- Joins two folding propeller blades to a motor.
- Datum: motor axis, z = 0 on the motor's flat top.
- The motor offers a 17.97 mm pilot 3 mm high, a shaft head 14 mm across up to z = 4.5, and M3 threads at (±6, ±14).
- Each blade turns on a bush 8 mm across and 9.6 mm long, standing on this part 31 mm from the axis. Its root is 30 mm wide.
- A 2.5 mm plate lies on both bushes. An M5 × 20 bolt passes plate and bush, and must hold here without touching the motor.
- Blades fold about 90° either way, and must then stop.
- At 6,200 rpm each blade pulls outward with about 2 kN; lift is 120 N per propeller.
- Weather and chemicals; 12,000 a year.

The bolt fixes the height. Plate and bush use 12.1 mm of its 20, which leaves 7.9 mm of thread. A hub 8.8 mm high keeps the tip 0.9 mm off the motor.

I die-cast it in A380 and machine what must run true: the underside, the 18 mm bore that finds the pilot and clears the shaft's head, and the M5 threads. A 40 mm flange, 3 mm thick, takes the four M3 screws.

The arms are 20 mm wide and cored from below, which leaves a 3 mm top and 2.6 mm sides. That is about 90 mm², so even the whole 2 kN gives 22 MPa in direct pull. The plate ties the bolts' upper ends and limits bending.

Two pillars stop the folded blades. They end 0.4 mm below the plate, so the plate clamps the bushes and not the pillars.

The part in CadQuery (millimetres):

```python
"""Propeller hub. The motor's flat top, z = 0 in the brief, lies at z = 66 here."""

import cadquery as cq

CLEAR_M3 = 3.4
BELL_Z = (63.7, 66)
BELL_PILOT = 18
HUB_SCREWS = [(x, y) for x in (-6, 6) for y in (-14, 14)]
HUB_W = 20
HUB_FLANGE = (40, 3)
HUB_TOP = 74.8
BLADE_PIVOT = 31
BLADE_T = 8
WASHER_T = 0.5
WAVE_FITTED = 0.6
BLADE_Z = HUB_TOP + WAVE_FITTED + WASHER_T + BLADE_T / 2
PLATE_Z = BLADE_Z + BLADE_T / 2 + WASHER_T
HUB_POST = 31
POST_T = 5
POST_GAP = 0.4
HUB_COLLAR = 23.5


def prism(spots, w, h, z0, z1, r, draft):
    """Extrudes rectangles with corners rounded to r from z0 to z1. They narrow by the draft on their way."""
    profile = cq.Sketch().push(spots).rect(w, h).reset().vertices().fillet(r)
    return cq.Workplane("XY", origin=(0, 0, z0)).placeSketch(profile).extrude(z1 - z0, taper=draft)


def posts(spots, d, z0, z1, draft=0):
    """Round bosses or cored holes, d across at z0."""
    return cq.Workplane("XY", origin=(0, 0, z0)).pushPoints(spots).circle(d / 2).extrude(z1 - z0, taper=draft)


CENTRE = [(0, 0)]
BLADE_PIVOTS = [(-BLADE_PIVOT, 0), (BLADE_PIVOT, 0)]


def hub_body():
    low, (flange_d, flange_t) = BELL_Z[1], HUB_FLANGE
    pillars = [(s * (HUB_POST - POST_T) / 2, 0) for s in (1, -1)]
    pockets = [(s * 18.5, 0) for s in (1, -1)]
    return (
        posts(CENTRE, flange_d, low, low + flange_t, 3)
        .union(posts(CENTRE, HUB_COLLAR, low + flange_t, HUB_TOP, 1.5))
        .union(prism(CENTRE, 2 * BLADE_PIVOT + HUB_W, HUB_W, low, HUB_TOP, HUB_W / 2 - 0.5, 1.5))
        # two pillars with a window between them stop the blades; the top plate seats on the blades' bushes
        .union(prism(pillars, POST_T, HUB_W - 1, HUB_TOP, PLATE_Z - POST_GAP, 2, 1.5))
        # what is cored out of the hub from below
        .cut(posts(CENTRE, BELL_PILOT, low, HUB_TOP))
        .cut(prism(pockets, 12, 14.8, low, HUB_TOP - 3, 3, 2.5))
        .cut(posts(HUB_SCREWS, CLEAR_M3, low, low + flange_t))
    )


def make_propeller_hub():
    return hub_body().cut(posts(BLADE_PIVOTS, 5, BELL_Z[1], HUB_TOP))


result = make_propeller_hub()
```
